Behind each front wheel of a small machine, a bracket stands under the mudguard and holds a lashing ring for transport.

Datum: the front face of an upright steel bulkhead for x, the floor for z.
- The bulkhead offers a weld face up to 437 mm high.
- The mudguard's underside is level at 437 mm.
- The wheel's axle is at x 243, z 203. The tyre is 406 mm across and lies in the bracket's own plane, so leave at least 30 mm for stones and mud.
- The lashing ring is welded to the outer face at x 33, z 415. It is rated 1 t (9.8 kN), and the strap leads down along the machine's side.

Two per machine, 200 a year. Wet and dirty in use.

The strap pulls almost in the plane of the bracket, so a single upright plate is enough: 6 mm S355, laser-cut and welded to the bulkhead over 92 mm of height. The pull of 9.8 kN acts 33 mm out, so the root bends at 9,810 × 33 / 8,464 mm³ = 38 MPa.

The top edge runs level for 103 mm under the mudguard. The lower edge slopes up and forward because of the tyre. It stays 252 mm from the axle, which leaves 49 mm to the tread. The two lower corners are rounded 10 mm.

The weakness is a pull square to the plate. There the root's section modulus is only 552 mm³, and it would yield near 5.9 kN. Lashings must therefore lead down along the side and not straight out.

The model, in build123d:

```python
"""Guard gusset, drawn flat: the bulkhead's front face is at x = 1047, and y is the height above the floor."""

from build123d import *

ADD = Mode.ADD
RAIL_Z = 440
BULKHEAD_X = 1041
WALL = 6
PANEL_T = 3
GUARD_GUSSET = [(BULKHEAD_X + WALL, 345), (1075, 350, 10), (1150, 415, 10), (1150, RAIL_Z - PANEL_T), (BULKHEAD_X + WALL, RAIL_Z - PANEL_T)]


def figure(corners):
    """A flat face through corners (x, y); a third number rounds that corner."""
    face = Face(Wire.make_polygon([c[:2] for c in corners]))
    for c in corners:
        if len(c) > 2 and c[2]:
            face = face.fillet_2d(c[2], [face.vertices().sort_by_distance((c[0], c[1], 0))[0]])
    return face if face.normal_at().Z > 0 else -face


def outline(corners, mode=ADD):
    add(figure(corners), mode=mode)


with BuildPart() as part:
    with BuildSketch():
        outline(GUARD_GUSSET)
    extrude(amount=WALL)

result = part.part
```
